A robot vacuum has a sweeping brush on each side, driven through a small gearbox, and this is the gearbox's upper half. The same part serves left and right. Datum: the brush axis at the motor's face; X toward the motor, Z down.
- A motor 24.4 across stands on top at X 45.6: boss 6 x 1.2, two M2 threads at Y ±8.5.
- Three fixed pins, 2 x 20, start at Z 1, at X 0, 15.6 and 30.6.
- The gears are up to 25 across. Those at X 15.6 and 30.6 start at Z 7.8 and 4.2. The output gear's hub ends at Z 8.6 and must touch nothing.
- A plate closes the gearbox at Z 18, fixed by 2.2 x 9.5 screws through 1.8 mm. It also carries the whole drive.
- A neighbouring wall stands 15.5 from the brush axis, 120 degrees from X on either side.
- Torque at the brush peaks at 0.1 N m. Hair and dust outside, grease inside.
- 200,000 a year.

Using one part on both sides means it must be symmetrical about the line of shafts. I draw it as a slot-shaped tub of radius 15, which clears the neighbouring wall on either hand. The wall is 1.6 mm, which leaves just under 1 mm round the gears.

It is moulded in ABS, and the core forms the whole inside, so all the pin seats and the motor's seat keep their distances from one piece of steel.

The pins press into bosses. Two of these end 0.2 mm above their gears. The one on the brush axis ends at Z 7.6, 1 mm clear of the output hub.

The screws sit at the two ends, at X -16.6 and 62.2, outside the gears, so the tub needs no bulges inside. Their bosses are 8 mm deep for the 7.7 mm of screw that reaches them. The case has no feet of its own, since the plate carries it. Outer corners are rounded to 2.7 mm.

The model, in CadQuery:

```python
"""Brush case."""

import math
import cadquery as cq

SIDES = (1, -1)  # the two signs of Y, for the motor's screws
WALL = 1.8  # usual wall of the inner mouldings
DRAFT = 0.6
TIGHT = 0.01  # interference of steel in plastic, as a share of the diameter
LEAD_IN = 0.3  # chamfer at the mouth of a seat
COVE, ROUND, ROOT = WALL / 2, 1.5 * WALL, WALL / 4  # radii inside and outside where walls meet, and at the roots of ribs and bosses
PILOT = 1.85  # at the mouth
BOSS = 4.8
FINE, COARSE = 0.5, 0.6  # modules, 20 degree involute
PINION_TEETH, CLUSTER_TEETH, BRUSH_TEETH = 12, 48, 40
STAGE = FINE * (PINION_TEETH + CLUSTER_TEETH) / 2
BRUSH_STAGE = COARSE * (PINION_TEETH + BRUSH_TEETH) / 2
FIRST_Z = 4.2
SECOND_Z = 7.8
END_PLAY = 0.2
GEAR_PIN_D = 2
GEAR_PIN_Z = 1
CASE_H = 18
BRUSH_CASE_R = 15
BRUSH_CASE_SCREWS = [(-16.6, 0), (BRUSH_STAGE + 2 * STAGE + 16.6, 0)]
SCREW_BOSS_H = 8
PIN_BOSS_D = 4.6
MOTOR_BOSS_D = 6
MOTOR_SCREW_R = 8.5


def lean(height, angle):
    """How far a wall at that draft moves over a height."""
    return height * math.tan(math.radians(angle))


def cup(r, length, z1, edge):
    """The outside or the hollow of a tub: pulled from its mouth at the top, and rounded at its floor."""
    return (
        cq.Workplane("XY", origin=(length / 2, 0, CASE_H))
        .slot2D(length + 2 * r, 2 * r)
        .extrude(z1 - CASE_H, taper=DRAFT)
        .faces("<Z")
        .edges()
        .fillet(edge)
    )


def turned(profile, places):
    """Revolves a profile of (radius, z) about an upright axis at each place."""
    body = cq.Workplane("XZ").polyline(profile).close().revolve(360, (0, 0, 0), (0, 1, 0)).val()
    return cq.Workplane("XY").pushPoints(places).eachpoint(lambda place: body.moved(place))


def posts(places, d, z0, z1, draft=DRAFT):
    """Round bosses, d across at z0 and narrowing toward z1."""
    return turned([(0, z0), (d / 2, z0), (d / 2 - lean(abs(z1 - z0), draft), z1), (0, z1)], places)


def holes(places, d, z0, z1, draft=0):
    """Holes from z0 to z1, with a lead-in at z0."""
    return turned(
        [
            (0, z0),
            (d / 2 + LEAD_IN, z0),
            (d / 2, z0 + math.copysign(LEAD_IN, z1 - z0)),
            (d / 2 - lean(abs(z1 - z0), draft), z1),
            (0, z1),
        ],
        places,
    )


# Second cluster, first cluster and motor, from the output
second, first, motor = [(BRUSH_STAGE + k * STAGE, 0) for k in range(3)]

# The open case: the motor seats on its floor
case = (
    cup(BRUSH_CASE_R, motor[0], 0, ROUND)
    .cut(cup(BRUSH_CASE_R - 1.6, motor[0], WALL, COVE))
    .cut(holes([motor], MOTOR_BOSS_D + 0.15, 0, WALL))
    .cut(
        cq.Workplane("XY")
        .pushPoints([(motor[0], s * MOTOR_SCREW_R) for s in SIDES])
        .circle((2 + 0.4) / 2)
        .extrude(WALL)
    )
)

# Bosses for the gears' pins
for places, gear_z in (([first], FIRST_Z), ([second, (0, 0)], SECOND_Z)):
    top = gear_z - END_PLAY
    case = case.union(posts(places, PIN_BOSS_D, WALL, top))
    case = case.cut(holes(places, GEAR_PIN_D * (1 - TIGHT), top, GEAR_PIN_Z))

case = case.union(posts(BRUSH_CASE_SCREWS, BOSS + 0.2, CASE_H, CASE_H - SCREW_BOSS_H, 1))


def is_pin_boss_root(edge):
    return (
        edge.geomType() == "CIRCLE"
        and abs(edge.Center().z - WALL) < 0.001
        and abs(edge.radius() - PIN_BOSS_D / 2) < 0.001
    )


def is_screw_boss_corner(edge):
    """The upright corners where the screw bosses meet the outside of the tub."""
    return edge.geomType() != "LINE" and abs(edge.Center().z - (CASE_H - SCREW_BOSS_H / 2)) < 1


case = case.edges().filter(lambda e: is_pin_boss_root(e) or is_screw_boss_corner(e)).fillet(ROOT)

# Deep holes with draft on their core pins
case = case.cut(holes(BRUSH_CASE_SCREWS, PILOT, CASE_H, CASE_H - SCREW_BOSS_H, DRAFT))

result = case
```
